All cables of an underwater vehicle enter its electronics housing through the rear end plate. It must hold 30 bar from outside.

- It closes a flange 114 mm across with an 88 mm throat. Six M3 threads, 8 mm deep, lie on a 107 mm circle, two of them level with its centre, for M3 x 18 screws. The flange carries the face O-ring, 94 mm inside.
- 18 fittings pass through it. Each has an M10 x 1 stem 18 mm long, a 14 mm hexagon head outside, a 14 mm nut 4 mm high inside, and an O-ring 10 x 1.5 under the head.
- Three 5 mm rods with M3 studs 5 mm long screw into the inner face, 40.5 mm from the centre: one at the top, two at 150 degrees from it.
- Sea water outside, dry air inside.
- One per vehicle, 40 a year.

The plate is turned from aluminium 6061-T6, drilled, and anodised. At 12 mm thick, an 18 mm stem still fills its 4 mm nut, and the M3 x 18 screws enter the flange by 6 mm.

The ports form two rings: twelve at 35 mm radius and six at 17.5 mm. A nut is 16.2 mm over its corners, so the outer ones end 43.1 mm from the centre, inside the 44 mm throat. The closest ports are 17.5 mm apart, and their heads just clear.

That inner ring is the weak place. A plate held at 47 mm radius and 10.8 mm thick under the seats sees 1.24 x 3 x 47² / 10.8² = 70 MPa. Only 7.3 of each 17.5 mm is metal, which makes about 170 MPa, against a yield of 276. It needs a proof test.

Each seat is 13.5 mm across and 1.2 mm deep, which squeezes a 1.5 mm ring by a fifth. The rod threads are blind, 6 mm deep, so they open no path to the sea.

The model, in build123d:

```python
"""Hull cap. Its inner face lies on z = 0 and the sea is toward +z; +y is the top."""

import math
from build123d import *

SIDES = (-1, 1)
CLEAR = {2: 2.4, 2.5: 2.9, 3: 3.4, 4: 4.5, 5: 5.5, 8: 8.5, 10: 10.2}  # clearance holes
HULL = dict(od=114, bore=101, seat=102, length=298, throat=88, bolts=107, face=94, locks=(60, 120), pries=(90, 270))
BOLTS = 6
CAP_T = 12
PORT_THREAD = 10
PORT_SEAT_D = 13.5
PORT_SEAT_H = 1.2


def polar(r, degrees):
    return r * math.cos(math.radians(degrees)), r * math.sin(math.radians(degrees))


def port(r, side, degrees):
    """Across and up from the cap's centre, so many degrees down from the top."""
    return polar(r, 90 - side * degrees)


OUTER_PORTS, INNER_PORTS = 35, 17.5
THRUSTER_PORTS = [port(OUTER_PORTS, s, a) for s in SIDES for a in (15, 45, 75, 105)]
LAMP_PORTS = [port(OUTER_PORTS, s, a) for s in SIDES for a in (135, 165)]
SUPPLY_PORTS = [port(INNER_PORTS, s, 30) for s in SIDES]
VENT_PORT, TETHER_PORT = (port(INNER_PORTS, s, 90) for s in SIDES)
SENSOR_PORT, SPARE_PORT = (port(INNER_PORTS, s, 150) for s in SIDES)
HULL_PORTS = [*THRUSTER_PORTS, *LAMP_PORTS, *SUPPLY_PORTS, VENT_PORT, TETHER_PORT, SENSOR_PORT, SPARE_PORT]
RODS = [port(40.5, 1, a) for a in (0, -150, 150)]  # one at the top and two low down, which leaves the electronics between them open from above
DOWN = (Align.CENTER, Align.CENTER, Align.MAX)


def bore(d, depth):
    """Flat-bottomed holes, down from the current locations."""
    Cylinder(d / 2, depth, align=DOWN, mode=Mode.SUBTRACT)


def outline(points, plane=Plane.XZ):
    """A closed outline. A point (u, v, radius) is reached by an arc, clockwise if the radius is positive."""
    with BuildSketch(plane) as sketch:
        with BuildLine():
            for a, b in zip(points, [*points[1:], points[0]]):
                RadiusArc(a[:2], b[:2], b[2]) if len(b) == 3 else Line(a[:2], b[:2])
        make_face()
    return sketch.sketch


def bolt_circle(size):
    return [polar(size["bolts"] / 2, 360 * k / BOLTS) for k in range(BOLTS)]


def cap_profile(size):
    return [(size["od"] / 2 - 0.6, CAP_T), (size["od"] / 2, CAP_T - 0.6), (size["od"] / 2, 0)]


CAP_TAP = 6  # depth of the rods' threads
size = HULL
ports = HULL_PORTS
rods = RODS

with BuildPart() as cap:
    revolve(outline([(0, CAP_T), *cap_profile(size), (0, 0)]), Axis.Z)
    with Locations(*bolt_circle(size)):
        Hole(CLEAR[3] / 2)
    for x, y in ports:
        with Locations((x, y, CAP_T)):
            CounterBoreHole(CLEAR[PORT_THREAD] / 2, PORT_SEAT_D / 2, PORT_SEAT_H)
    for x, y in rods:
        with Locations((x, y, CAP_TAP)):
            bore(3, CAP_TAP)

result = cap.part
```
